Body of a small pneumatic gripper, 8,000 a year. Datum: base centre, Z towards the jaws, X across the broad face.

On Z, from below: 11 mm DIN 472 ring at Z 1.4; end plug, 10.52 mm with a 10.92 mm flange; 10 mm piston; snap-in rod bush, 9 mm with 9.6 mm barbs, Z 23.6 to 25.6; 3.7 x 1 O-ring; 3.92 mm rod. The rod's fork, 8.45 mm wide with 8 mm cross pins, slides 7.3 mm up from Z 28 and needs side guidance.

Jaw hubs, 11.6 x 2.92 mm, turn on 2 x 10 dowels at X ±6, Z 39.5. Each jaw may bring 0.8 N m. A cover, made up of a band and a cap, snaps on above Z 30.8.

Mounting: M3, 15 mm apart, on both broad faces; M3 in the base; 5 mm sleeves throughout. Two M3 air ports at −X, each with a 2 x 1.2 mm orifice insert. 8 bar. Stay within 27 x 16 mm. We cannot hone.

One block carries the cylinder, pivots and fork guide, so their positions do not depend on joints. It is milled from crowned 6061-T6 extrusion and hard anodised for the running faces.

The cylinder steps down from 11 to 5.6 mm, each step with a lead-in, so seals enter from the base without crossing an edge. The 10 mm bore leaves 1 mm to the M3 threads 15 mm apart. The base threads sit 17 mm apart, since sleeve seats at 15 mm would cut the mouth.

Above the shoulder, a 17.5 x 11.6 mm neck is split by a 3 mm slot into two cheeks that guide the hubs. An 8.5 x 9.2 mm recess guides the fork with 0.05 mm of play as milled and 0.025 mm once anodised, and its walls keep the cross pins in.

The dowel holes are 2.02 mm for bonding. They are plugged during anodising, as are the threads and the seats of inserts and sleeves: the layer would close the dowel holes to 1.995 mm, too tight for a 2 m6 pin, and the sleeve seats to 4.975 mm, too tight for a 5 mm sleeve. Each dowel hole runs on at 1.6 mm, which leaves a shoulder for the pin. Grooves 0.5 mm deep at the neck's foot take the cover's snaps. The ports stand in shallow flats, on which the fittings seal.

CAD program (FreeCAD, mm):

```python
"""Housing."""

import FreeCAD as App
import Part
from FreeCAD import Vector
import math

WIDTH, DEPTH = 24, 14
SIDE_R = 36  # crown of the narrow sides
CORNER_R = 0.3
EDGE = 0.2  # edge break
LEAD = 0.3  # lead-in of bores, spigots and shaft ends
M3 = (3, 0.5)
PIVOT_X, PIVOT_Z = 6, 39.5
PIN_D = 2
PIVOT_PIN_L = 10
PIN_HOLE_D = PIN_D + 0.02  # the pins slide in and are bonded, since the cheeks are too thin for a press fit
PILOT_D = 1.6  # runs on behind each reamed hole of the housing, and leaves it a shoulder
BODY_H = 30.8
NECK_L, NECK_W, NECK_CORNER_R, NECK_TOP, NECK_BEVEL = 17.5, 11.6, 1, 43.3, 1.5  # the cheeks under the cap
GUIDE_W = 3  # the slot between the cheeks guides the hubs
RECESS_X, RECESS_Y, RECESS_R, RECESS_FLOOR = 8.5, 9.2, 2.1, 27.7  # guides the fork, and shuts its pins in over the whole stroke
CATCH_W, CATCH_DEPTH = 1.3, 0.5  # grooves at the neck's foot, for the band's barbs
MOUNT_PITCH, MOUNT_Z = 15, 12.3  # M3 right through
SEAT_D, SEAT_DEPTH, SEAT_EDGE = 5, 1.2, 0.1
BASE_PITCH, BASE_THREAD, BASE_DRILL = 17, 5.5, 6.3  # M3 in the base
PORT_Y, PORT_Z = 2, (8.5, 24.5)  # M3 air ports: opening, closing
PORT_FLAT_W, PORT_FLAT_DEPTH, PORT_FLAT_R = 7, 0.5, 0.38  # a fitting's gasket seals here
PORT_THREAD, PORT_DRILL, PORT_PASSAGE = 3.5, 4.3, 8.1  # depths
THROTTLE_D = 2
THROTTLE_FLOOR = 5.7
DRILL_POINT = 118
PORT_FACE = WIDTH / 2 - PORT_FLAT_DEPTH
NECK_Y = NECK_W / 2
MOUTH_D, MOUTH_TOP = 11, 3.3
RING_GROOVE_D, RING_GROOVE_W, RING_Z = 11.4, 1.1, 1.4  # for a DIN 472 ring of 11 mm
RELIEF_D, RELIEF_TOP = 10.6, 9.1  # seats the plug, and keeps the piston seal off the lower port's passage
BORE_D, BORE_TOP = 10, 23.9  # the upper port's passage breaks cleanly through the roof, and leaves no skin
BUSH_SEAT_D, BUSH_Z, BUSH_L = 9, 23.6, 2
BUSH_GROOVE_D, BUSH_GROOVE_W = 9.7, 0.8  # at the seat's floor, for the bush's barbs
GLAND_D, GLAND_W = 5.6, 1.3  # open towards the bore, and closed by the bush
GLAND_Z = BUSH_Z + BUSH_L
ROD_HOLE_D = 4.3  # clears the rod
PLUG_LEAD, PISTON_LEAD, SHORT_LEAD = (0.2, 0.55), (0.3, 1.1), (0.1, 0.3)  # lead-ins of 15 to 20 degrees: across and along
STEPS = ((MOUTH_D, 0, MOUTH_TOP, PLUG_LEAD), (RELIEF_D, MOUTH_TOP, RELIEF_TOP, PLUG_LEAD), (BORE_D, RELIEF_TOP, BORE_TOP, PISTON_LEAD),
         (BUSH_SEAT_D, BORE_TOP, GLAND_Z, SHORT_LEAD), (GLAND_D, GLAND_Z, GLAND_Z + GLAND_W, SHORT_LEAD))
HUB_R = 5.8
HUB_CLEAR = 0.15  # round the rim; until its pin is in, the hub lies on the slot's floor
GUIDE_FLOOR = PIVOT_Z - HUB_R - HUB_CLEAR
UP = Vector(0, 0, 1)
DOWN = Vector(0, 0, -1)
REARWARD = Vector(0, 1, 0)


def sag(offset, radius):
    """How far an arc falls away from its crown at that offset."""
    return radius - math.sqrt(radius**2 - offset**2)


def outline():
    """The plan: flat front and rear, crowned sides."""
    crown, y = WIDTH / 2, DEPTH / 2
    x = crown - sag(y, SIDE_R)
    edges = [
        Part.LineSegment(Vector(-x, -y, 0), Vector(x, -y, 0)).toShape(),
        Part.Arc(Vector(x, -y, 0), Vector(crown, 0, 0), Vector(x, y, 0)).toShape(),
        Part.LineSegment(Vector(x, y, 0), Vector(-x, y, 0)).toShape(),
        Part.Arc(Vector(-x, y, 0), Vector(-crown, 0, 0), Vector(-x, -y, 0)).toShape(),
    ]
    return Part.Face(Part.Wire(edges))


def rounded(prism, corner):
    """The prism with its upright edges rounded."""
    return prism.makeFillet(corner, [e for e in prism.Edges if e.BoundBox.ZLength > 1])


def centred_box(length, width, height, y, z):
    """A box centred on x = 0 and the given y, up from z."""
    return Part.makeBox(length, width, height, Vector(-length / 2, y - width / 2, z))


def drilled(d, depth):
    """A blind hole down from z = 0, with the drill's point."""
    point = d / 2 / math.tan(math.radians(DRILL_POINT / 2))
    hole = Part.makeCylinder(d / 2, depth, Vector(0, 0, 0), DOWN)
    return hole.fuse(Part.makeCone(d / 2, 0, point, Vector(0, 0, -depth), DOWN))


def tapped(thread, length, depth):
    """A blind thread down from z = 0, in its deeper core hole."""
    d, pitch = thread
    return Part.makeCylinder(d / 2, length, Vector(0, 0, 0), DOWN).fuse(drilled(d - pitch, depth))


def edge_break(d, size):
    """A 45 degree countersink down from z = 0, for a hole of that diameter."""
    return Part.makeCone(d / 2 + size, d / 2 - size, 2 * size, Vector(0, 0, 0), DOWN)


def port_flat():
    """The U-shaped hollow round a port, up from its floor, which blends into its wall."""
    r = PORT_FLAT_W / 2
    edges = [
        Part.Arc(Vector(0, r, 0), Vector(-r, 0, 0), Vector(0, -r, 0)).toShape(),
        Part.LineSegment(Vector(0, -r, 0), Vector(DEPTH, -r, 0)).toShape(),
        Part.LineSegment(Vector(DEPTH, -r, 0), Vector(DEPTH, r, 0)).toShape(),
        Part.LineSegment(Vector(DEPTH, r, 0), Vector(0, r, 0)).toShape(),
    ]
    flat = Part.Face(Part.Wire(edges)).extrude(Vector(0, 0, 2 * PORT_FLAT_DEPTH))
    floor = [e for e in flat.Edges if e.CenterOfMass.z < 1e-3 and e.CenterOfMass.x < DEPTH - 1e-3]
    return flat.makeFillet(PORT_FLAT_R, floor)


seats = [App.Placement(Vector(side * MOUNT_PITCH / 2, face * DEPTH / 2, MOUNT_Z), App.Rotation(UP, Vector(0, face, 0)))
         for face in (-1, 1) for side in (-1, 1)]
feet = [App.Placement(Vector(side * BASE_PITCH / 2, 0, 0), App.Rotation(Vector(1, 0, 0), 180)) for side in (-1, 1)]
port_turn = App.Rotation(Vector(0, 1, 0), Vector(0, 0, -1), Vector(-1, 0, 0), "ZXY")
ports = [App.Placement(Vector(-PORT_FACE, PORT_Y, z), port_turn) for z in PORT_Z]

housing = rounded(outline().extrude(Vector(0, 0, BODY_H)), CORNER_R)
housing = housing.makeChamfer(EDGE, [e for e in housing.Edges if e.BoundBox.ZLength < 1])

# Neck, parted into two cheeks
neck = rounded(centred_box(NECK_L, NECK_W, NECK_TOP - BODY_H, 0, BODY_H), NECK_CORNER_R)
housing = housing.fuse(neck).removeSplitter()
for x in (-NECK_L / 2, NECK_L / 2):
    y = -DEPTH / 2
    bevel = Part.makePolygon([
        Vector(x + NECK_BEVEL, y, NECK_TOP),
        Vector(x, y, NECK_TOP + NECK_BEVEL),
        Vector(x - NECK_BEVEL, y, NECK_TOP),
        Vector(x, y, NECK_TOP - NECK_BEVEL),
        Vector(x + NECK_BEVEL, y, NECK_TOP),
    ])
    housing = housing.cut(Part.Face(bevel).extrude(Vector(0, DEPTH, 0)))
housing = housing.cut(centred_box(WIDTH, GUIDE_W, NECK_TOP, 0, GUIDE_FLOOR))
housing = housing.cut(rounded(centred_box(RECESS_X, RECESS_Y, NECK_TOP, 0, RECESS_FLOOR), RECESS_R))
housing = housing.removeSplitter()
top = [e for e in housing.Edges if all(abs(v.Z - NECK_TOP) < 1e-3 for v in e.Vertexes)]
housing = housing.makeChamfer(LEAD, [e for e in top if abs(e.CenterOfMass.x) < PIVOT_X + 1])
for y in (-NECK_Y, NECK_Y):
    housing = housing.cut(centred_box(WIDTH, 2 * CATCH_DEPTH, CATCH_W, y, BODY_H))
# Each pivot pin stops on a shoulder in the rear cheek, and the cap shuts it in
for x in (-PIVOT_X, PIVOT_X):
    mouth = Vector(x, -NECK_Y, PIVOT_Z)
    housing = housing.cut(Part.makeCylinder(PIN_HOLE_D / 2, NECK_Y + PIVOT_PIN_L / 2, mouth, REARWARD))
    housing = housing.cut(Part.makeCylinder(PILOT_D / 2, NECK_W, mouth, REARWARD))
    housing = housing.cut(Part.makeCone(PIN_HOLE_D / 2 + LEAD, PIN_HOLE_D / 2 - LEAD, 2 * LEAD, mouth, REARWARD))

# Cylinder, with the rod's passage and the grooves for retaining ring and bush
steps = [corner for d, start, end, (across, along) in STEPS for corner in ((d / 2 + across, start), (d / 2, start + along), (d / 2, end))]
passage = [(ROD_HOLE_D / 2, GLAND_Z + GLAND_W), (ROD_HOLE_D / 2, RECESS_FLOOR - LEAD), (ROD_HOLE_D / 2 + LEAD, RECESS_FLOOR)]
profile = [Vector(0, 0, 0)]
for x, z in steps + passage + [(0, RECESS_FLOOR), (0, 0)]:
    corner = Vector(x, 0, z)
    if corner.distanceToPoint(profile[-1]) > 1e-6:  # some lead-ins start right at the step before
        profile.append(corner)
housing = housing.cut(Part.Face(Part.makePolygon(profile)).revolve(Vector(0, 0, 0), UP, 360))
housing = housing.cut(Part.makeCylinder(RING_GROOVE_D / 2, RING_GROOVE_W, Vector(0, 0, RING_Z)))
housing = housing.cut(Part.makeCylinder(BUSH_GROOVE_D / 2, BUSH_GROOVE_W, Vector(0, 0, GLAND_Z - BUSH_GROOVE_W)))

# Mounting threads and their centring seats
for x in (-MOUNT_PITCH / 2, MOUNT_PITCH / 2):
    housing = housing.cut(Part.makeCylinder(M3[0] / 2, DEPTH, Vector(x, -DEPTH / 2, MOUNT_Z), REARWARD))
for place in feet:
    housing = housing.cut(tapped(M3, BASE_THREAD, BASE_DRILL).transformed(place.toMatrix()))
for place in seats + feet:
    for tool in (Part.makeCylinder(SEAT_D / 2, SEAT_DEPTH, Vector(0, 0, 0), DOWN), edge_break(SEAT_D, SEAT_EDGE)):
        housing = housing.cut(tool.transformed(place.toMatrix()))

# Air ports: a flat that runs out to the rear, the thread, the throttle's seat, and the passage into the cylinder
for place in ports:
    for tool in (
        port_flat(),
        tapped(M3, PORT_THREAD, PORT_DRILL),
        Part.makeCylinder(THROTTLE_D / 2, THROTTLE_FLOOR, Vector(0, 0, 0), DOWN),
        Part.makeCylinder(PILOT_D / 2, PORT_PASSAGE, Vector(0, 0, 0), DOWN),
        edge_break(M3[0], SEAT_EDGE),
    ):
        housing = housing.cut(tool.transformed(place.toMatrix()))

result = housing.removeSplitter()
Part.show(result)
```
